Job: a handrail along each side of a toy rover's deck, which also stops the solar panels when they are folded up.

The piece takes one row of the deck, two studs across at 8.0 mm pitch, and must offer two studs on top. Datum is the centre of its underside. The deck below is 15.8 mm wide. The row in front stays open, with its studs free; the row behind is filled.

The panels hinge about lengthwise lines, 12.0 mm to each side and 7.2 mm below the datum. Each leaf is 1.3 mm thick, reaches from 3.7 to 19.3 mm from its hinge, and spans from 11.9 mm in front of the datum to 3.9 mm behind. It should stop close to upright, but not beyond. A child may push it against the stop with 30 N mm.

60,000 a year, for indoor use.

A 1 by 2 plate with two outboard bars does both jobs in one ABS moulding.

Each bar is the brick system's 3.18 mm and runs 15.8 mm, the full width of the panel's leaf. Its centre is 10.3 mm out and 0.8 mm up, which stops the leaf at 86 degrees from level and leaves 0.8 mm between bar and deck.

The leaf touches 7.9 mm from its hinge, so 30 N mm becomes 3.8 N. At worst this acts on the bar's front end, 8.8 mm beyond its web: 33 N mm on 3.16 mm³, or 11 MPa. The web is 6.2 mm long and 1.6 mm thick, and leaves the row in front free.

The mould's parting steps up from the plate's foot to the bars' middle, so both bars come out without slides.

The part in build123d (millimetres):

```python
"""Rail plate. A 1 x 2 plate across the deck, with a bar on each end that runs forward along the deck's edge."""

import math
from build123d import *

PITCH = 8.0
SIDE_PLAY = 0.1
PLATE_H = 3.2
STUD_D = 4.88
STUD_H = 1.7
WALL = 1.48
ROOF = 1.1
GRIP = 0.02  # how far a stud, pin or rod presses into a stiff seat, a side; brick moulds hold these faces to 0.01
SOCKET_D = STUD_D - 2 * GRIP
SOCKET_H = PLATE_H - ROOF
TUBE_D = 6.8
BRICK_TUBE_D = 7.3
TUBE_WAIST = PITCH * math.sqrt(2) - SOCKET_D  # across the shallow flutes in which four studs bear on it
TUBE_FLUTE_R = 4.0
TUBE_BORE_D = 4.85  # grips one stud
POST_D = PITCH - SOCKET_D
POST_BORE_D = 1.3
BAR_D = 3.18
DRAFT = 0.6
CORE_DRAFT = 1.0
EDGE_R = 0.15
CORNER_R = 0.6  # between the walls of a hollow
ROOF_R = 0.35  # between them and its roof
LEAD_IN = 0.3
TILE_GROOVE = 0.3
ROOT = WALL / 2  # how far a bar's web is rooted in the wall that carries it
RAIL_Y = 10.3
RAIL_Z = 0.8
RAIL_WEB = (6.2, 1.6)  # long, thick
SIDES = (-1, 1)
ON_BASE = (Align.CENTER, Align.CENTER, Align.MIN)


def span(studs):
    return studs * PITCH - 2 * SIDE_PLAY


SIDE = span(2) / 2


def lean(height, draft=DRAFT):
    return height * math.tan(math.radians(draft))


def stud():
    with BuildPart() as knob:
        Cylinder(STUD_D / 2, STUD_H, align=ON_BASE)
        fillet(knob.edges().sort_by(Axis.Z)[-1], LEAD_IN)
    return knob.part


def bar(length):
    """The brick system's bar, along z about its middle."""
    with BuildPart() as rod:
        Cylinder(BAR_D / 2, length)
        fillet(rod.edges().filter_by(GeomType.CIRCLE), EDGE_R)
    return rod.part


def block(along, across, height=PLATE_H, studs=True, groove=False):
    """The outside of a plate, brick or tile. The groove lets a fingernail under a tile."""
    foot = TILE_GROOVE if groove else 0
    with BuildPart() as body:
        with BuildSketch(Plane.XY.offset(foot)):
            Rectangle(span(along), span(across))
        extrude(amount=height - foot, taper=DRAFT)
        fillet(body.edges() - body.edges().group_by(Axis.Z)[0], EDGE_R)
        if groove:
            Box(span(along) - 2 * foot, span(across) - 2 * foot, foot, align=ON_BASE)
        if studs:
            with Locations((0, 0, height)), GridLocations(PITCH, PITCH, along, across):
                add(stud())
    return body.part


def stud_room(along, across, height=PLATE_H, post=True):
    """The hollow under a piece. Its walls, tubes and posts grip without draft as high as a stud reaches"""
    rise = height - PLATE_H
    tube_r = (BRICK_TUBE_D if rise else TUBE_D) / 2
    with BuildSketch() as plan:
        RectangleRounded(span(along) - 2 * WALL, span(across) - 2 * WALL, CORNER_R)
    with BuildSketch() as tube:
        Circle(tube_r)
        with PolarLocations(TUBE_WAIST / 2 + TUBE_FLUTE_R, 4, 45):
            Circle(TUBE_FLUTE_R, mode=Mode.SUBTRACT)
        fillet(tube.vertices().filter_by(lambda corner: abs(corner.Y) > GRIP), CORNER_R)
        Circle(TUBE_BORE_D / 2, mode=Mode.SUBTRACT)
    with BuildPart() as room:
        extrude(plan.sketch, amount=SOCKET_H)
        if rise:
            extrude(Plane.XY.offset(SOCKET_H) * plan.sketch, amount=rise, taper=CORE_DRAFT)
        if min(along, across) > 1:
            with BuildSketch(), GridLocations(PITCH, PITCH, along - 1, across - 1):
                add(tube.sketch)
            extrude(amount=SOCKET_H, mode=Mode.SUBTRACT)
            if rise:
                with Locations((0, 0, SOCKET_H)), GridLocations(PITCH, PITCH, along - 1, across - 1):
                    Cone(tube_r, tube_r + lean(rise), rise, align=ON_BASE, mode=Mode.SUBTRACT)
                    Cone(TUBE_BORE_D / 2, TUBE_BORE_D / 2 - lean(rise), rise, align=ON_BASE)
        elif max(along, across) > 1 and post:
            Cylinder(POST_D / 2, SOCKET_H, align=ON_BASE, mode=Mode.SUBTRACT)
            Cylinder(POST_BORE_D / 2, SOCKET_H, align=ON_BASE)
        fillet(room.faces().filter_by(Plane.XY).group_by(Axis.Z)[-1].edges(), ROOF_R)
    return room.part


def studded_plate(along, across):
    with BuildPart() as plate:
        add(block(along, across))
        add(stud_room(along, across), mode=Mode.SUBTRACT)
    return plate.part


web_l, web_t = RAIL_WEB
with BuildPart() as plate:
    add(studded_plate(1, 2))
    with GridLocations(0, RAIL_Y + SIDE - ROOT, 1, 2):
        Box(web_l, RAIL_Y - SIDE + ROOT, web_t, align=ON_BASE)
    with Locations(*[Location((-PITCH / 2, way * RAIL_Y, RAIL_Z), (0, 90, 0)) for way in SIDES]):
        add(bar(span(2)))

result = plate.part
```
